- Close the underside of a tilting steel channel against spatter and fingers. Inside are the lower end of a turning spindle, 75 mm across and 6 mm above the channel's lower edges, and the screws of a gearmotor.
- Datum: the spindle's axis, with x along the channel. The channel is 140 mm wide and runs from x = -167 to +122.5; its lower edges lie in one plane.
- Fixing points: four posts with M5 threads at x = ±50, y = ±52 mm. Their end faces are 21 mm below the channel's edges.
- A motor 80 mm across passes down through the part at x = -107. Its cable gland sticks out 16 mm, at 60° from +x towards +y, below the part. The part must come off with the motor in place.
- Pipe up to 50 mm across passes along the spindle's axis.
- Load: its own weight, and knocks in any position from level to upright.
- 1,000 a year.

A shallow tray closes the 21 mm gap below the channel's two long edges. One piece of 1.2 mm DC01, cut by laser and folded up along both sides and both ends, does this with four bends. Its corners stay open by 1.7 mm and need no weld. It is 139 mm wide, just inside the channel's 140, and its sides stop 0.3 mm short of the channel. The four posts therefore set its height, not the edges.

The motor's opening is a round hole of 84 mm, which leaves 2 mm all round. If it ran out through the left end, the lead could stay plugged in, but a finger could enter beside the motor. So the lead is unplugged at the control box before the cover comes off, and its plug, 19 mm across, passes through the hole.

A 20 mm wide notch at 60° lets the cover drop past the gland. It reaches 24 mm beyond the motor: 16 mm for the gland, and 8 mm for the lead, 5.5 mm thick, to bend down. A finger could enter there too, so a plate closes the notch from below, to 2 mm from the motor. It is a piece of its own, asked of the cradle's designer: 1.2 mm DC01, 44 x 31 mm, with one long edge hollowed to a radius of 42 mm, the other two corners rounded to 6 mm, and two 4 mm holes, 32 mm apart and 13 mm from the straight long edge. Two tapping screws 3.5 x 9.5 hold it in 2.7 mm holes in the cover, and it comes off before the cover. The machine must not run without it.

The hole on the spindle's axis is 67 mm, so a 50 mm pipe passes with room. The turning spindle ends 27 mm above this hole, so a finger could enter between them. A mild steel tube 70 x 1.5 mm, 24 mm long, is therefore welded upright round the hole, and ends 3 mm below the spindle. The spindle's own bore stays open for the pipe. Four 5.5 mm holes take the M5 screws.

The ends stop about 10 mm inside the channel's. Left open, 21 mm high, they would let a finger in, so flaps as high as the sides close them. The flaps stand 6 mm (left) and 2.5 mm (right) inside the plates that close the channel's ends, too close for a finger. Paint, put on after the welding, protects the sheet.

The model, in build123d:

```python
"""Cradle cover. The spindle's axis is at x = 11, and the channel's lower edges are at z = -16."""

from build123d import *

THREAD = {3: (0.5, 2.5, 3.4), 4: (0.7, 3.3, 4.5), 5: (0.8, 4.2, 5.5), 6: (1, 5, 6.6), 8: (1.25, 6.8, 9)}
CLEAR = {d: sizes[2] for d, sizes in THREAD.items()}
CRADLE_TOP = 38
CRADLE_BOTTOM = -16
CRADLE_WALL = 5
WEB_UNDER = CRADLE_TOP - CRADLE_WALL
SPINDLE_X = 11
COVER_LEFT, COVER_RIGHT, COVER_T, COVER_BEND_R, COVER_W = -145, 124, 1.2, 1.2, 139
POST_L = 70
POSTS = [(SPINDLE_X + x, y) for x in (-50, 50) for y in (-52, 52)]
COVER_TOP, COVER_BOTTOM = CRADLE_BOTTOM - 0.3, WEB_UNDER - POST_L - COVER_T
MOTOR_X = -96
MOTOR_D = 80
LEAD_ANGLE = 60
LEAD_OUT = 16
GLAND_NOTCH = 20
BORE_D = 65
COLLAR_D, COLLAR_WALL, COLLAR_L = 70, 1.5, 24  # ends 3 below the turning spindle
NOTCH_OUT = LEAD_OUT + 8  # beyond the motor, with room for the lead to bend down
NOTCH_AT = Pos(MOTOR_X, 0) * Rot(0, 0, LEAD_ANGLE) * Pos(MOTOR_D / 2, 0)
NOTCH_SCREWS = [NOTCH_AT * Pos(14, y) for y in (-16, 16)]  # for the plate that closes the notch, a separate piece
PILOT_HOLE = 2.7  # for tapping screws 3.5
CUT = Mode.SUBTRACT


def folded(corners, thickness, radius):
    """The section of a folded strip, from the corners of its outside, which run counterclockwise."""
    with BuildSketch() as section:
        with BuildLine():
            FilletPolyline(*corners, radius=radius + thickness)
            offset(amount=thickness, side=Side.LEFT)
        make_face()
    return section.sketch


def cover_openings():
    with BuildSketch() as openings:
        with Locations((MOTOR_X, 0)):
            Circle(MOTOR_D / 2 + 2)
        with Locations(NOTCH_AT):  # the cover drops off past the gland
            RectangleRounded(2 * NOTCH_OUT, GLAND_NOTCH, 3)
        with Locations(*NOTCH_SCREWS):
            Circle(PILOT_HOLE / 2)
        with Locations((SPINDLE_X, 0)):
            Circle(BORE_D / 2 + 1)
        with Locations(*POSTS):
            Circle(CLEAR[5] / 2)
    return openings.sketch


w, bend = COVER_W / 2, COVER_T + COVER_BEND_R
with BuildPart() as cover:
    section = folded([(-w, COVER_TOP), (-w, COVER_BOTTOM), (w, COVER_BOTTOM), (w, COVER_TOP)], COVER_T, COVER_BEND_R)
    extrude(Plane.YZ.offset(COVER_LEFT + bend) * section, COVER_RIGHT - COVER_LEFT - 2 * bend, dir=(1, 0, 0))
    flaps = folded([(COVER_LEFT, COVER_TOP), (COVER_LEFT, COVER_BOTTOM), (COVER_RIGHT, COVER_BOTTOM), (COVER_RIGHT, COVER_TOP)], COVER_T, COVER_BEND_R)
    extrude(Plane.XZ.offset(w - bend) * flaps, COVER_W - 2 * bend, dir=(0, 1, 0))
    extrude(Plane.XY.offset(COVER_BOTTOM) * cover_openings(), COVER_T, mode=CUT)
    with BuildSketch(Plane.XY.offset(COVER_BOTTOM + COVER_T)):  # the collar, a welded tube
        with Locations((SPINDLE_X, 0)):
            Circle(COLLAR_D / 2)
            Circle(COLLAR_D / 2 - COLLAR_WALL, mode=CUT)
    extrude(amount=COLLAR_L)

result = cover.part
```
